- The body of a sweeping roller in a floor robot. It carries rubber blades and bristles, and lifts out for cleaning.
- Datum: the middle of the roller, on its axis.
- Driven end: a square socket 6.3 mm across, its mouth 74.8 from the datum; a felt washer 0.5 thick lies on the roller's end face.
- Idle end: a cap with a spigot 13.3 across and 6 long is welded in.
- Blades: four, moulded on afterwards, rising to radius 20. Each turns 36° from the middle to either end. Feet 3.2 wide, joined by four rings.
- Bristles: 144 tufts, gripped in holes of 2.2 and trimmed to radius 21.
- Room: a tunnel of radius 23.
- Guard: two wires 1.5 thick cross under the roller, 30.5 to either side of the datum and 16.8 from its axis. Blades and bristles leave gaps for them.
- Load: 0.04 N m rated, 0.12 peak, about 1,300 rpm.
- 50,000 a year.

Tufts need depth to hold and blades need height to flex. A core 21 mm across and 147 long leaves both about 10 mm of free length.

It is moulded in ABS with a long bore, which keeps the wall near 4 to 5 mm where a solid bar would sink and warp. The bore narrows by 0.55° on each side so that its core pulls out.

The blades' feet lie in four helical grooves 1.2 mm deep, with flanks flared so that two mould halves and two slides can draw them. Four ring grooves join them, so the rubber flows round and locks itself on.

The tuft holes point in too many directions to mould, so they are drilled on the tufting machine, 2.8 mm deep. This is the tight spot: near the open end only 0.4 mm of wall remains under the drill's point.

A 6 mm square peg enters the drive socket by 4 mm. At 0.12 N m its shear stress is about 3 MPa.

CAD program (CadQuery, mm):

```python
"""Roller core."""

import math
import cadquery as cq

SIDES = (1, -1)  # toward the driven end, toward the idle end
ROLLER_HALF = 73.5
CORE_R = 10.5
FLANGE_R = 12
CORE_BORE_R = 6.7
ROLLER_ROWS = 4
BLADE_R = 20
BLADE_T = 2
BLADE_TIP_T = 1.4
BLADE_END = 70.5
BLADE_SWEEP, BLADE_ARCH = 36, 35  # degrees from the middle to each end; the two helices run into each other over this length
BLADE_ROOT, BLADE_FOOT, BLADE_RING_W = 1.2, 3.2, 2.4  # how deep and wide the rubber lies in the core, and the rings that tie it on
TUFT_FROM, TUFT_END, TUFT_COUNT, TUFT_APEX, TUFT_SWEEP = 2, 66, 19, 18, 70  # in each leg of a V; degrees from the middle of a blade, and on to the end
TUFT_D = 2.2
TUFT_DEPTH = 2.8
PEG_SQUARE = 6
PEG_L = 5.3
WIRE_X = 30.5


def turned(*section):
    """A section of corners (radius, height) swept about an upright axis."""
    return cq.Workplane("XZ").polyline(section).close().revolve(360, (0, 0, 0), (0, 1, 0))


def turn(angle):
    return cq.Location((0, 0, 0), (0, 0, 1), angle)


def blade_angle(z):
    """How far a blade has turned at z: two opposed helices that meet in an arch. Its ends lead, so that it gathers the dirt toward the middle."""
    return BLADE_SWEEP * ((math.hypot(z, BLADE_ARCH) - BLADE_ARCH) / (math.hypot(BLADE_END, BLADE_ARCH) - BLADE_ARCH) - 0.5)


def wound(section, end=BLADE_END, stations=13):
    """A section (radius, across) that follows a blade from end to end."""
    heights = [end * (2 * k / (stations - 1) - 1) for k in range(stations)]
    wire = cq.Wire.makePolygon([cq.Vector(r, u, 0) for r, u in section], close=True)
    return cq.Solid.makeLoft([wire.moved(cq.Location((0, 0, z), (0, 0, 1), blade_angle(z))) for z in heights])


def blade_foot(r):
    """A point on the flank of a blade's foot, which flares so that the core's groove draws all along its helix."""
    return r, BLADE_FOOT / 2 + (r - CORE_R) * math.tan(math.radians(BLADE_SWEEP / 2 + 6))


def blade_rings(outer):
    floor, half = CORE_R - BLADE_ROOT - 0.2, BLADE_RING_W / 2
    flank = [(floor, half - 0.3), (CORE_R, half), (outer, half)]
    ring = turned(*((r, -u) for r, u in flank), *flank[::-1]).val()
    return [ring.moved(cq.Location((0, 0, s * z))) for s in SIDES for z in (WIRE_X, BLADE_END - half)]


def blades():
    """Each has its foot in the core, a haunch, and a fin that tapers."""
    shoulder = blade_foot(CORE_R + 0.1)
    half = [blade_foot(CORE_R - BLADE_ROOT), shoulder, (shoulder[0] + shoulder[1] - BLADE_T / 2, BLADE_T / 2), (BLADE_R, BLADE_TIP_T / 2)]
    blade = wound([*half, *((r, -u) for r, u in half[::-1])], BLADE_END - 0.4)
    return [blade.moved(turn(k * 360 / ROLLER_ROWS)) for k in range(ROLLER_ROWS)]


def tuft_rows():
    """Angle and distance from the middle for each pair of tufts: a V whose apex lies close to each blade, with gaps for the guard's wires."""
    legs = [TUFT_FROM + (TUFT_END - TUFT_FROM) * k / (TUFT_COUNT - 1) for k in range(TUFT_COUNT)]
    return [(row * 360 / ROLLER_ROWS + blade_angle(0) + TUFT_APEX + TUFT_SWEEP * z / TUFT_END, z) for row in range(ROLLER_ROWS) for z in legs if abs(z - WIRE_X) > TUFT_D]


def tuft_seats():
    """The floors of the tufts' holes, with z outward."""
    return [turn(angle) * cq.Location((CORE_R - TUFT_DEPTH, 0, s * z), (0, 1, 0), 90) for angle, z in tuft_rows() for s in SIDES]


h, bore = ROLLER_HALF, CORE_BORE_R
bore_end = bore - (2 * h - 2.4) * math.tan(math.radians(0.55))

core = turned(
    (bore, -h), (FLANGE_R, -h + 0.3), (FLANGE_R, -h + 2.5), (CORE_R, -h + 2.8),
    (CORE_R, h - 2.8), (FLANGE_R, h - 2.5), (FLANGE_R, h - 0.3), (0, h),
    (0, h - 2.4), (bore_end, h - 2.4),
)
peg = (
    cq.Workplane("XY", origin=(0, 0, h - 1))
    .rect(PEG_SQUARE, PEG_SQUARE)
    .extrude(PEG_L + 1)
    .faces(">Z")
    .chamfer(0.7)
)
core = core.union(peg)

core = core.cut(cq.Compound.makeCompound(blade_rings(FLANGE_R + 0.5)))  # the room for the rubber
core = core.cut(cq.Compound.makeCompound(blades()))
core = core.cut(cq.Workplane("XY", origin=(0, 0, h - 3)).circle(2.6 / 2).extrude(PEG_L + 1))

hole = turned((0, -0.3 * TUFT_D), (TUFT_D / 2, 0), (TUFT_D / 2, TUFT_DEPTH + 1), (0, TUFT_DEPTH + 1)).val()
core = core.cut(cq.Compound.makeCompound([hole.moved(seat) for seat in tuft_seats()]))

result = core
```
